We need a part that takes the play out of a levelling screw. The screw, M6 × 0.5, runs in a brass bush. The bush's lower end is a nose 9 mm across and 5.5 long, under a shoulder 10 across, and it is split lengthwise by a 0.8 mm slit. Your part must squeeze the two halves together and hold that setting.

A hand wheel's sleeve, 16 mm in bore, turns round the nose. The wheel's hub comes as close as 7.5 mm below the shoulder. The fitter's only access is a 2.5 mm radial hole through the sleeve, 2.5 mm below the shoulder when the screw is at mid travel. He must be able to readjust it there without taking anything apart.

Outdoor use, -30 to +50 °C. 3,000 a year.

The adjustment has to come from the side, through a 2.5 mm hole, so I use a plain ring with one radial M3 thread. A short set screw presses one half of the nose, and the far side of the ring presses the other.

The bore is 9.05 mm, a slip fit on the nose. The outside is 15 mm, which leaves 0.5 mm to the turning sleeve all round. That makes the wall almost 3 mm: about six turns of M3 thread, and room for a 3 mm screw that does not stand out.

The ring is 5 mm high with the thread at mid height. Pushed up against the shoulder, it puts the screw 2.5 mm below it, in line with the access hole, and stays clear of the wheel's hub.

It is turned from C360 brass bar, cross-drilled and tapped. Brass cuts cleanly at this size and does not rust. The ring's rims have 0.2 mm chamfers.

The part in FreeCAD (millimetres):

```python
"""Bush collar. z points up, and the bush's shoulder, on which the ring's top bears, is at z = 35.5."""

import FreeCAD as App
import Part
from FreeCAD import Vector

PLAY = 0.05  # running and slip fits


def spun(profile):
    """A half section (radius, z) turned about z."""
    points = [Vector(r, 0, z) for r, z in profile]
    face = Part.Face(Part.makePolygon(points + points[:1]))
    return face.revolve(Vector(0, 0, 0), Vector(0, 0, 1), 360)


def ring(bore, outside, z0, z1, edge):
    r0, r1 = bore / 2, outside / 2
    return [
        (r0 + edge, z0), (r1 - edge, z0),
        (r1, z0 + edge), (r1, z1 - edge),
        (r1 - edge, z1), (r0 + edge, z1),
        (r0, z1 - edge), (r0, z0 + edge),
    ]


BUSH_NOSE = (9, 35.5)
BUSH_COLLAR_D = 15
TAKE_UP_Z = 33
BUSH_COLLAR = ring(BUSH_NOSE[0] + PLAY, BUSH_COLLAR_D, 2 * TAKE_UP_Z - BUSH_NOSE[1], BUSH_NOSE[1], 0.2)

collar = spun(BUSH_COLLAR)
collar = collar.cut(Part.makeCylinder(3 / 2, BUSH_COLLAR_D, Vector(0, 0, TAKE_UP_Z), Vector(0, -1, 0)))

result = collar
Part.show(result)
```
